A 20 kg cabinet door, 1.2 m wide, hangs from one upright pin near its lower left corner, with its weight centred 640 mm from the pin, and a horizontal member behind its sheet must carry the weight there. Two lugs, 30 mm deep and 16 mm thick, are welded above and below the member and reach from the pin to 120 mm right of it; the member may begin 12 mm from the pin, and a 50 mm wide upright tube must stand on it, centred 1,119.5 mm from the pin. An M5 earth stud stands on the member's back, level with its axis and 36 mm from the pin. The door's lower edge is 88.5 mm under the member's axis and its window begins 70 mm above it, lugs included; a hand pulls with 50 N, 340 mm above the axis and 1,080 mm from the pin, and 20 doors are built a year.

The weight bends this member and the hand twists it, so it should be a closed tube. A 100 x 30 x 2 mm section in S235 matches the lugs' depth, and with a lug above and below it fits under the window.

With the weight 640 mm from the pin, bending where the lugs end is 196 N x 0.52 m = 102 N m, or 9 MPa. The pull twists it with 17 N m. Over 960 mm that is about 0.05°; the same tube slit open would twist some 350 times as far.

It is sawn to 1,132.5 mm, which brings its right end flush with the upright's outer side. No holes are needed. Lugs, upright, earth stud and door sheet are welded on, and the whole door is then powder coated with the stud masked, so that its contact stays bare.

The part in CadQuery (millimetres):

```python
"""Upper door rail.

The origin is on its axis at the left end, 12 from the pin; z runs to the right along the door, and x points up.
"""

import cadquery as cq

WIDTH = 1400
SKIN = 1.5
SIDE_X = WIDTH / 2
POST_W = 90
POST_X = SIDE_X - SKIN - POST_W / 2
BAY_X = POST_X - POST_W / 2
STILE_W = 50
STILE_WALL = 2
UPPER_STILE_X = 535
PIN_IN = 24
PIN_D = 12
PIN_X = PIN_IN - BAY_X
DOOR_RAIL = (100, 30)


def tube(size, wall, length):
    """EN 10219 hollow section."""
    bore = (
        cq.Workplane("XY")
        .rect(size[0] - 2 * wall, size[1] - 2 * wall)
        .extrude(length)
        .edges("|Z")
        .fillet(wall)
    )
    return (
        cq.Workplane("XY")
        .rect(*size)
        .extrude(length)
        .edges("|Z")
        .fillet(2 * wall)
        .cut(bore)
    )


result = tube(DOOR_RAIL, STILE_WALL, UPPER_STILE_X + STILE_W / 2 - PIN_X - PIN_D)
```
